This is the bone between knuckle and middle joint of a prosthetic middle finger. Datum: the knuckle axis; x along the finger, z toward the palm.

- Knuckle: Ø2.5 pin through a foot 7.0 mm wide.
- Middle joint: Ø2.5 pin at x = 44, through a fingertip 7.5 mm wide.
- Drive: a link 6 mm wide pulls a Ø2 × 12 dowel at (10.3, 8.7) toward the wrist with up to 940 N. The knuckle pin then sees 1.4 kN.
- When the finger is knocked shut, the dowel must be free to move through (14.4, 7.6) to (17.9, 4.9).
- Two flat links, within 2.3 mm of the centre plane, cross inside from (5, −5) to (47.3, 5.8). Their pins reach 3.65 mm from that plane. In the fist, with the knuckle bent by 90°, the front pin lies at (38.0, 2.9).
- A spring's leg rests at z = −5.2 near the middle joint.
- The palm's wall at x = 1.8 should stop the open finger.

The next finger is 19.9 mm away; stay inside the palm's recess round the knuckle, which is 17.8 mm wide. Keep it light. 1,000 a year.

Links and drive run inside, so the segment is a hollow shell, open at both ends. Investment casting in A356 makes it with 1.15 mm walls at the back and toward the palm; the flanks beside the links are filled to 3.65 mm from the centre plane, and so are up to 4.4 mm thick. Round the links' pins they are hollowed to 4.4 mm from that plane, which leaves 0.75 mm beside the pins' ends. The castings need temper T6, which yields near 200 MPa; as cast, A356 yields below 100, too little for the knuckle's holes. The inside only narrows toward the tip, so one core draws.

Metal goes where the loads are. Side bars run from pivot to pivot: 2.05 mm thick at the knuckle, where 1.4 kN bears with 1,400 / (2 × 2.05 × 2.5) = 137 MPa, and 1.3 mm at the middle joint. The gaps of 7.3 and 7.8 mm leave 0.15 mm beside foot and tip.

The dowel rests at the end of two curved slots 2.2 mm wide, which follow the knock's path. The wall there is thickened inward to about 2.6 mm, so 940 N bears with some 90 MPa.

A heel at the back meets the palm's wall after 0.15 mm. The pivot holes are reamed in line after casting.

The model, in CadQuery:

```python
"""Long first segment."""

import math
import cadquery as cq

FINGERS = {
    "index": ((87, -28.8, -1.5), -4.3, 38),
    "middle": ((88.5, -8.6, -3), -0.5, 44),
    "ring": ((86.5, 11.3, -4), 3.4, 38),
    "little": ((82.5, 30.7, -1.5), 6.8, 34),
}
DRIVE_PIN = (10.3, 8.7)
SLOT_MID = (14.4, 7.6)
SLOT_END = (17.9, 4.9)
BASE_PIN = (5, -5)
KNUCKLE_EARS, MIDDLE_EARS, EAR_R, EAR_STEP, WINDOW_Y, SLOT_PAD = (3.65, 5.7), (3.9, 5.2), 2.9, 4.5, 3.35, 6.4
PIVOT_D = 2.5
PIN_D = 2
PIN_RELIEF_Y, HEEL_NOTCH_Y = 4.4, 3.6  # the link pins' tails and clips pass the first segment by 0.75, and by 0.45 with all side play taken up
SEGMENT_WALL, SPRING_SEAT, CRADLE_WALL, HEEL_GAP = 1.15, -5.2, 1.8, 0.15


def block(x0, x1, y0, y1, z0, z1):
    return cq.Workplane("XY").box(x1 - x0, y1 - y0, z1 - z0, centered=False).translate((x0, y0, z0))


def side(y=0):
    """The plane of X and Z at y; it faces -Y."""
    return cq.Workplane("XZ", origin=(0, y, 0))


def evenly(rows, count):
    """Rows at even steps, on curves that pass through the given ones and never overshoot them."""
    steps = [math.hypot(b[0] - a[0], max(abs(v - u) for u, v in zip(a[1:5], b[1:5]))) for a, b in zip(rows, rows[1:])]
    rates = [[(v - u) / h for u, v in zip(a, b)] for a, b, h in zip(rows, rows[1:], steps)]
    slopes = [rates[0], *([2 * p * q / (p + q) if p * q > 0 else 0 for p, q in zip(a, b)] for a, b in zip(rates, rates[1:])), rates[-1]]
    out = []
    for i in range(count):
        s, k = i * sum(steps) / (count - 1), 0
        while k < len(steps) - 1 and s > steps[k]:
            s, k = s - steps[k], k + 1
        t, h = s / steps[k], steps[k]
        weights = (1 + 2 * t) * (1 - t) ** 2, t * t * (3 - 2 * t), t * (1 - t) ** 2 * h, t * t * (t - 1) * h
        out.append([sum(w * v for w, v in zip(weights, values)) for values in zip(rows[k], rows[k + 1], slopes[k], slopes[k + 1])])
    return out


def on_row(row, degrees, draft):
    """A point of a row's section, whose flanks lean in from the widest line by the draft."""
    x, y0, y1, z0, z1, above, below, mid = row
    c, s = math.cos(math.radians(degrees)), math.sin(math.radians(degrees))
    high, power = (z1 - mid, above) if s > 0 else (z0 - mid, below)
    rise = abs(s) ** (2 / power)
    y = (y0 + y1) / 2 + ((y1 - y0) / 2 - math.tan(math.radians(draft)) * abs(high) * rise) * math.copysign(abs(c) ** (2 / power), c)
    return cq.Vector(x, y, mid + rise * high)


def spaced(points, shares):
    """Points at these shares of a polyline's length."""
    run = [0]
    for a, b in zip(points, points[1:]):
        run.append(run[-1] + (b - a).Length)
    out = []
    for share in shares:
        s = run[-1] * share
        i = min(sum(v <= s for v in run), len(run) - 1) - 1
        out.append(points[i] + (points[i + 1] - points[i]) * ((s - run[i]) / (run[i + 1] - run[i])))
    return out


def inset(rows, wall):
    near = [(rows[max(k - 1, 0)], rows[min(k + 1, len(rows) - 1)]) for k in range(len(rows))]
    return [(r[0], *(r[i] + wall * math.hypot(1, (b[i] - a[i]) / (b[0] - a[0])) * (1 if i % 2 else -1) for i in range(1, 5)), *r[5:]) for r, (a, b) in zip(rows, near)]


def sculpted(rows, count, around=24, draft=3, seam=-70):
    """A smooth solid along X through the rows."""
    wires = []
    for row in evenly(rows, count):
        points = spaced([on_row(row, seam + k, draft) for k in range(361)], [k / around for k in range(around)])
        spline = cq.Edge.makeSpline(points, periodic=True, parameters=list(range(around + 1)))
        wires.append(cq.Wire.assembleEdges([spline]))
    return cq.Workplane(obj=cq.Solid.makeLoft(wires))


def segment_body(length, wall=0):
    """Waisted outside; the inside only narrows toward the tip, so that one core draws."""
    rows = [(1, -8.4, 8.4, -10.2, 12.6), (10, -7.3, 7.3, -9.3, 12.4), (20, -6.4, 6.4, -8, 10.8), (length - 5, -6.25, 6.25, -6.9, 8.6)]
    rows = inset([(*r, 3.4, 2.7, -1.5) for r in rows], wall)
    if wall:
        rows = [(0.5, *rows[0][1:]), *rows[1:-1], (length - 4, -5, 5, *rows[-1][3:])]
    else:
        rows = [*rows[:-1], (length - 8.5, -6.65, 6.65, -7.4, 9.3, *rows[-1][5:]), rows[-1]]
    return sculpted(rows, 10 if wall else 16)


def segment_ears(length):
    """Two side bars from pivot to pivot, thicker at the knuckle."""
    (inner, outer), (gap, slim), step = KNUCKLE_EARS, MIDDLE_EARS, length - EAR_STEP
    bar = [(-4, inner), (step, inner), (step, gap), (length + 4, gap), (length + 4, slim), (18, slim), (18, outer), (-4, outer)]
    bars = (
        cq.Workplane("XY", origin=(0, 0, -EAR_R - 1))
        .polyline(bar)
        .close()
        .extrude(2 * (EAR_R + 1))
        .mirror("XZ", union=True)
    )
    profile = side(outer + 1).center(length / 2, 0).slot2D(length + 2 * EAR_R, 2 * EAR_R).extrude(2 * (outer + 1))
    return bars.intersect(profile)


def segment_room(length):
    """The inside of a first segment with its two notches, less the side ribs, the pads round the slots and the spring's seat."""
    rib = block(3.6, length, KNUCKLE_EARS[0], 12, EAR_R - 14.3, EAR_R - 0.3)
    pad = block(3.6, length, WINDOW_Y, 12, SLOT_PAD, SLOT_PAD + 8)
    seat = block(length - 12, length, -3, 3, SPRING_SEAT - 5, SPRING_SEAT)
    window = block(-4, 20, -WINDOW_Y, WINDOW_Y, 5, 15).edges("|Z").fillet(1.2)
    heel_notch = block(-4, 6, -HEEL_NOTCH_Y, HEEL_NOTCH_Y, -13, -5).edges("|Z").fillet(0.8)
    pin_relief = (
        block(-4, BASE_PIN[0] + 1.7, -PIN_RELIEF_Y, PIN_RELIEF_Y, BASE_PIN[1] - 2.8, BASE_PIN[1] + 1.7)
        .edges("|Y")
        .fillet(1.5)
    )
    return (
        segment_body(length, SEGMENT_WALL)
        .cut(rib)
        .cut(pad)
        .cut(rib.mirror("XZ"))
        .cut(pad.mirror("XZ"))
        .cut(seat)
        .union(window)
        .union(heel_notch)
        .union(pin_relief)
    )


def tip_pin_relief(length):
    """Room between the side bars for the tip's link pin in the fist."""
    return block(length - 8.2, length - 3.6, -PIN_RELIEF_Y, PIN_RELIEF_Y, 0.6, 30).edges("|Y").fillet(2)


def back_window():
    return block(11, 19, -2.9, 2.9, -14, -5).edges("|Z").fillet(0.8)


def segment_rim():
    """What is cut off the shell toward the knuckle; the heel that is left stops the open finger on the frame."""
    heel = CRADLE_WALL + HEEL_GAP
    return (
        side(12)
        .polyline([(-2, -14), (heel, -14), (heel, -8.5), (3.6, -1), (7.6, 9), (8.8, 14), (-2, 14)])
        .close()
        .extrude(24)
        .edges(cq.selectors.NearestToPointSelector((3.6, 0, -1)))
        .fillet(8)
    )


def segment_outside(length):
    scoop = length - 14.5 + max(0, 38 - length) * 0.6
    scooped = (
        side(12)
        .polyline([(scoop - 2.5, 14), (scoop + 3, 6.3), (length - 4.5, EAR_R), (length, EAR_R), (length, 14)])
        .close()
        .extrude(24)
        .edges(cq.selectors.NearestToPointSelector((scoop + 3, 0, 6.3)))
        .fillet(12)
    )
    return segment_body(length).cut(segment_rim()).cut(scooped)


def drive_slots():
    """The drive pin's slots let a knock fold the finger until its tip lies in the palm, without moving the drive."""
    r = (PIN_D + 0.2) / 2
    path = [cq.Vector(DRIVE_PIN[0] + 0.08, DRIVE_PIN[1]), cq.Vector(*SLOT_MID), cq.Vector(*SLOT_END)]
    arc = cq.Edge.makeThreePointArc(*path)
    centre = arc.arcCenter()
    outer, inner = ([p + (p - centre).normalized() * d for p in path] for d in (r, -r))
    return (
        side(12)
        .moveTo(outer[0].x, outer[0].y)
        .threePointArc(outer[1], outer[2])
        .threePointArc(path[2] + arc.tangentAt(1) * r, inner[2])
        .threePointArc(inner[1], inner[0])
        .threePointArc(path[0] - arc.tangentAt(0) * r, outer[0])
        .close()
        .extrude(24)
    )


def segment_casting(length):
    return (
        segment_outside(length)
        .cut(segment_room(length))
        .cut(back_window())
        .union(segment_ears(length))
        .cut(tip_pin_relief(length))
        .cut(drive_slots())
    )


def segment_holes(length):
    return side(12).pushPoints([(0, 0), (length, 0)]).circle(PIVOT_D / 2).extrude(24)


finger = "middle"

length = FINGERS[finger][2]

result = segment_casting(length).cut(segment_holes(length))
```
